Design the top plate of a small two-wheel classroom robot. It covers the electronics, which pupils must still see, and carries the screen. Datum: robot centre, x right, y forward.

- Four posts with M2 tapped ends at (±41.3, -28.9) and (±31.4, 39.4).
- The chassis below is a 108 mm disc with a wheel notch each side, from x = 31 outward, 50 mm long with 8 mm corners. Follow its outline.
- Tyres start at x = ±33.5 and rise 5.5 mm above your underside.
- An upright sensor fills x = ±23 from y = 43 forward, and is pulled out upward.
- The screen hangs below, centred at (0, 6.8). Its panel is 31 x 17.6 and stands 2.2 mm above its board. Its 2.7 mm holes are 28.8 x 26 apart.

Pupils lift the 200 g robot by this plate, with up to 10 N. Indoors, 10 to 35 °C. 5,000 a year.

The plate has to be clear, and 5,000 a year doesn't call for a mould, so I laser-cut it from 2 mm cast acrylic. It is weakest beside the screen's window, where a strip 14.3 mm wide is left. Pulled there with 10 N, midway between front and rear posts 68 mm apart, it sees about 18 MPa, which acrylic takes.

The outline is the chassis disc with its notches started at 30.5, which leaves 3 mm to the tyres. The front is cut back to y = 39.2, nearly 4 mm behind the upright sensor, so that it lifts out freely. The cut flares at 45 degrees, with 7 mm inner corners and 4 mm at the horns.

The screen's panel sits in a 32.4 x 19 window with 0.7 mm all round. That leaves 2 mm of acrylic between the window and the 2.9 mm screw holes.

The post holes are 2.6 mm for M2 screws. Over the 82.6 mm between the rear posts, acrylic grows about 0.14 mm in 25 °C, and tight holes would start cracks.

The model, in CadQuery:

```python
"""Deck."""

import math
import cadquery as cq

M2_CLEAR = 2.2
M25_CLEAR = 2.7
BOARD_R = 54
NOTCH_L = 50
NOTCH_R = 8
TIP_R = 0.5
POST_CIRCLE_R, POST_ANGLES = 50.4, (215, 325, 128.5, 51.5)
DECK_T, DECK_NOTCH_X = 2, 30.5
DECK_FRONT, DECK_FRONT_X, DECK_BAY_R, DECK_HORN_R = 39.2, 23.8, 7, 4
WINDOW_W, WINDOW_L = 32.4, 19
DISPLAY_Y = 6.8
DISPLAY_HOLES = (28.8, 26)


def polar(r, angle):
    return r * math.cos(math.radians(angle)), r * math.sin(math.radians(angle))


def row(count, pitch):
    return [(k - (count - 1) / 2) * pitch for k in range(count)]


POSTS = [polar(POST_CIRCLE_R, a) for a in POST_ANGLES]
DISPLAY_SCREWS = [(x, DISPLAY_Y + y) for y in row(2, DISPLAY_HOLES[1]) for x in row(2, DISPLAY_HOLES[0])]


def notched_disc(notch_x, thickness):
    """The chassis's outline: a disc with a notch for each wheel, from notch_x outward."""
    notches = (
        cq.Workplane("XY")
        .pushPoints([(x, 0) for x in row(2, 2 * notch_x + BOARD_R)])
        .rect(BOARD_R, NOTCH_L)
        .extrude(thickness)
        .edges("|Z")
        .fillet(NOTCH_R)
    )
    return (
        cq.Workplane("XY")
        .circle(BOARD_R)
        .extrude(thickness)
        .cut(notches)
        .edges("|Z")
        .filter(lambda e: abs(e.Center().x) > notch_x + NOTCH_R + 1)
        .fillet(TIP_R)
    )


disc = notched_disc(DECK_NOTCH_X, DECK_T)
flare = BOARD_R - DECK_FRONT + 5

# bay for the upright sensor
bay = (
    cq.Workplane("XY")
    .polyline([
        (-DECK_FRONT_X, DECK_FRONT),
        (DECK_FRONT_X, DECK_FRONT),
        (DECK_FRONT_X + flare, DECK_FRONT + flare),
        (-DECK_FRONT_X - flare, DECK_FRONT + flare),
    ])
    .close()
    .extrude(DECK_T)
)
window = (
    cq.Workplane("XY")
    .center(0, DISPLAY_Y)
    .rect(WINDOW_W, WINDOW_L)
    .extrude(DECK_T)
    .edges("|Z")
    .fillet(1)
)

deck = disc.cut(bay)
deck = deck.edges("|Z").edges(">>Y[-2]").fillet(DECK_BAY_R)
deck = deck.edges("|Z").edges(">>Y[-1]").fillet(DECK_HORN_R)
deck = (
    deck.cut(window)
    .faces(">Z")
    .workplane(origin=(0, 0, 0))
    .pushPoints(POSTS)
    .hole(M2_CLEAR + 2 * 0.2)  # room for the acrylic to grow
    .pushPoints(DISPLAY_SCREWS)
    .hole(M25_CLEAR + 2 * 0.1)
)

result = deck
```
